- Closes the dry camera room behind an ROV's dome.
- Stations run aft from the hull shells' front edge. Behind it: water at 3 bar.
- Dome: 69 mm bore, flange 79.6 mm across, seated at -19 on a 74 × 2 mm O-ring.
- Clamping ring: at -11, four M3 × 12 screws on a 90 mm circle, 8 mm of each left. Its skirt, 96 mm bore, slides over the housing from there to -0.3.
- Shells: 86.4 mm bore, 3.5 mm deep, from station 0.
- Two lamp tubes, 4 mm, enter to -8 at 44 mm radius, 23 degrees below horizontal each side, each with a 4 × 1 mm O-ring. Behind each tube a contact socket, 4.2 mm across and 3 mm long, is pressed to the floor of the hole. Their leads must reach the camera room.
- Two 12 mm conduits with M10 ends and O-rings, 25 mm either side of the axis, shoulders at -2.
- Two 3 mm dowels behind, 17.5 mm up, 9 mm apart.
- Camera mount at -5: M2 screws 22.5 mm up, 7 mm either side, and 22.5 mm down, 7.5 mm to starboard.
- 30 a year.

Nearly every face here is a seal or a seat on one axis, so the housing is turned from rod and then milled from both sides. Acetal does not corrode in sea water and takes threads.

The floor is 8.5 mm thick. At 3 bar over the 69 mm bore, 1.26 × 0.3 × 34.5² / 8.5² gives 6.2 MPa, low enough to leave room for the holes. The conduit seats are 5.5 mm deep with a 30 degree lead-in for the O-ring, and leave 3 mm under the nut.

The dome's flange rests on a narrow rim. Outside it a step 1.56 mm deep squeezes the 2 mm O-ring by 22 per cent, so the screws cannot crush it.

The lamp holes end blind at -3.5, so water has no way through. A 3 mm slot, cut sideways from the bore, opens each into the camera room for the leads and leaves the floor whole.

The model, in OpenSCAD:

```openscad
// Nose housing. Z is the station, pointing aft; X points to starboard and Y up.

$fn = 96;

EDGE = 0.3;
LEAD_IN = 0.5;
DOME_FLANGE_D = 79.6;
DOME_SEAT = -19;
DOME_SEAL = [74, 2];
RING_SCREW_PCD = 90;
NOSE_D = 95.8;
NOSE_SHOULDER = -11;
NOSE_BORE = 69;
NOSE_FLOOR = -5;
NOSE_BACK = 3.5;
NOSE_BACK_D = 86;
LEAD_SLOT = [28, 3, 30.5];  // diameter, width and centre radius of the way for the lamp leads
STALK_RADIUS = 44;
STALK_ANGLES = [203, -23];
STALK_TIP_D = 4;  // at both ends
STALK_SEAL_SEAT = [5.6, 1.4];
CONTACT_HOLE = [STALK_TIP_D + 0.1, -3.5];  // diameter and floor
BRACKET_SCREWS = [[-7, 22.5], [7, 22.5], [7.5, -22.5]];
BRACKET_THREAD = 5.2;
CONDUIT_Y = 25;
CONDUIT_D = 12;
CONDUIT_SEAT = 5.5;
CONDUIT_LEAD_IN = [0.6, 30];  // width and angle, for the O-ring
CONDUIT_STUD = [10, 7];  // M10 x 1 and its length
CONDUIT_HOLE_D = CONDUIT_STUD[0] + 0.2;
SPINE_Z = 15;
MOUNT_THICK = 5;
DOWEL_Y = 4.5;
DOWEL_SEAT = 4.5;
DOWEL_HOLES = [2.98, 3.1];  // in the part behind, where the dowels are pressed in, and here, where they are free
FRONT_WEB = 9;
eps = 0.01;

function polar(radius, angle) = [radius * cos(angle), radius * sin(angle)];

function toward(point, side, distance) = point + (side - point) / norm(side - point) * distance;

// The half section of a round piece, from [diameter, z] or [diameter, z, chamfer] corners.
module half_section(corners) {
    n = len(corners);
    points = [for (c = corners) [c[0] / 2, c[1]]];
    polygon([
        for (k = [0 : n - 1])
            each len(corners[k]) > 2
                ? [toward(points[k], points[(k + n - 1) % n], corners[k][2]),
                   toward(points[k], points[(k + 1) % n], corners[k][2])]
                : [points[k]]
    ]);
}

// Equal round cutters that stand on height z.
module discs(d, places, z, height) {
    for (p = places)
        translate([p[0], p[1], z])
            cylinder(d = d, h = height);
}

// A conduit's stepped hole, sunk from the face.
module conduit_seat(face) {
    width = CONDUIT_LEAD_IN[0];
    angle = CONDUIT_LEAD_IN[1];
    rotate_extrude()
        half_section([
            [0, face + eps],
            [CONDUIT_D + 2 * width, face + eps],
            [CONDUIT_D + 2 * width, face],
            [CONDUIT_D, face - width / tan(angle)],
            [CONDUIT_D, face - CONDUIT_SEAT],
            [CONDUIT_HOLE_D, face - CONDUIT_SEAT],
            [CONDUIT_HOLE_D, face - FRONT_WEB],
            [0, face - FRONT_WEB]
        ]);
}

RING_SCREWS = [for (k = [0 : 3]) polar(RING_SCREW_PCD / 2, 45 + 90 * k)];
STALKS = [for (a = STALK_ANGLES) polar(STALK_RADIUS, a)];
CONDUITS = [[-CONDUIT_Y, 0], [CONDUIT_Y, 0]];
DOWELS = [for (side = [-1, 1]) [side * DOWEL_Y, SPINE_Z + MOUNT_THICK / 2]];
DOME_SEAL_DEPTH = 0.78 * DOME_SEAL[1];

rebate = DOME_SEAT + DOME_SEAL_DEPTH;

difference() {
    rotate_extrude($fn = 192)
        half_section([
            [0, NOSE_FLOOR],
            [NOSE_BORE, NOSE_FLOOR],
            [NOSE_BORE, DOME_SEAT, EDGE],
            [DOME_SEAL[0], DOME_SEAT, EDGE],
            [DOME_SEAL[0], rebate],
            [DOME_FLANGE_D, rebate, EDGE],
            [DOME_FLANGE_D, NOSE_SHOULDER],
            [NOSE_D, NOSE_SHOULDER, EDGE],
            [NOSE_D, 0, EDGE],
            [NOSE_BACK_D, 0],
            [NOSE_BACK_D, NOSE_BACK, LEAD_IN],
            [0, NOSE_BACK]
        ]);

    discs(3, RING_SCREWS, NOSE_SHOULDER - eps, -NOSE_SHOULDER + 2 * eps);
    discs(STALK_SEAL_SEAT[0], STALKS, NOSE_SHOULDER - eps, STALK_SEAL_SEAT[1] + eps);
    discs(CONTACT_HOLE[0], STALKS, NOSE_SHOULDER - eps, CONTACT_HOLE[1] - NOSE_SHOULDER + eps);
    discs(LEAD_SLOT[0], [for (a = STALK_ANGLES) polar(LEAD_SLOT[2], a)], NOSE_FLOOR - LEAD_SLOT[1], LEAD_SLOT[1]);
    discs(2, BRACKET_SCREWS, NOSE_FLOOR - eps, BRACKET_THREAD + eps);
    for (p = CONDUITS)
        translate([p[0], p[1], 0])
            conduit_seat(NOSE_BACK);
    discs(DOWEL_HOLES[1], DOWELS, NOSE_BACK - DOWEL_SEAT, DOWEL_SEAT + eps);
}
```
